Please design the right rear leg of the frame that carries a serving robot's three trays.

Heights count from the deck, on which the leg stands; y counts forward from the leg's centre line. A rail, 31.75 mm high, is welded to its front at the foot and bolted down. At 635.3 mm a solid steel knee is welded on. Its face is 31.75 mm fore and aft by 19.05 mm across, and its spigot, 28.75 x 16.05 mm and 12 mm long, enters the leg. A crossbar is welded to the inner face from 588 to 620 mm up, from y -15.9 to 3.2.

Tray supports are screwed to the inner face with M4 at 184.1, 395.1 and 587.1 mm, at y 9.1. Each brings up to 74 N. A sideways shove of about 150 N at the top tips the loaded robot; let the two rear legs take it alone, 75 N each. The leg is in the guests' view. 300 a year.

The knee's face sets the outside at 31.75 x 19.05 mm, and its spigot needs a hollow leg. I choose tube in S235 with a 1.2 mm wall. The spigot then has 0.3 mm of play on each side, and the steel welds and coats well.

As a cantilever the leg sees 75 N x 635 mm = 48 N m at its foot. Across the narrow side the section modulus is about 710 mm³, so the stress is about 67 MPa, well under the yield of 235.

The tube is sawn square to 635.3 mm. The inner face gets three 6 mm holes for M4 rivet nuts, as nobody can reach inside. At y 9.1 a 9 mm nut head still sits on the flat of the tube, and the top one clears the crossbar by 1.4 mm.

A 4 mm hole just under the crossbar lets hot air out while the top end is welded shut. The outer face stays plain.

The model, in FreeCAD:

```python
"""Right upright."""

import FreeCAD as App
import Part
from FreeCAD import Vector

THICK = 1.9
PLATE = 3.04
CASTOR_H = 102
SHELL_H = 254
SKIRT = CASTOR_H + PLATE
DECK_T = THICK
DECK_Z = SKIRT + SHELL_H
DECK_TOP = DECK_Z + DECK_T
TUBE_D = 31.75
TUBE_W = 19.05
TUBE_R = 2
TUBE_T = 1.2
FRAME_REAR, FRAME_TOP, CORNER_R = -265, 1033, 5
WELD_VENT_D, WELD_VENT_AT = 4, (-250, 944)  # in the inner face of each upright
RIVET_HOLE = 6
CORNER = TUBE_D + CORNER_R
UPRIGHT_Y = FRAME_REAR + TUBE_D / 2
UPRIGHT_L = FRAME_TOP - CORNER - DECK_TOP
TRAY_Z = (558, 769, 961)
SUPPORT_Y, EAR_DROP = -240, 13


def rounded_bar(w, h, r, length):
    bar = Part.makeBox(w, h, length, Vector(-w / 2, -h / 2, 0))
    return bar.makeFillet(r, [e for e in bar.Edges if e.BoundBox.ZLength > length / 2])


def tube(w, h, length):
    outer = rounded_bar(w, h, TUBE_R, length)
    inner = rounded_bar(w - 2 * TUBE_T, h - 2 * TUBE_T, TUBE_R - TUBE_T, length)
    return outer.cut(inner)


def side_hole(d, y, z):
    return Part.makeCylinder(d / 2, TUBE_W, Vector(0, y, z), Vector(-1, 0, 0))


EAR_Z = [z - EAR_DROP for z in TRAY_Z]

holes = [side_hole(RIVET_HOLE, SUPPORT_Y - UPRIGHT_Y, z - DECK_TOP) for z in EAR_Z]
holes.append(side_hole(WELD_VENT_D, WELD_VENT_AT[0] - UPRIGHT_Y, WELD_VENT_AT[1] - DECK_TOP))

upright = tube(TUBE_W, TUBE_D, UPRIGHT_L)
for hole in holes:
    upright = upright.cut(hole)

result = upright
Part.show(result)
```
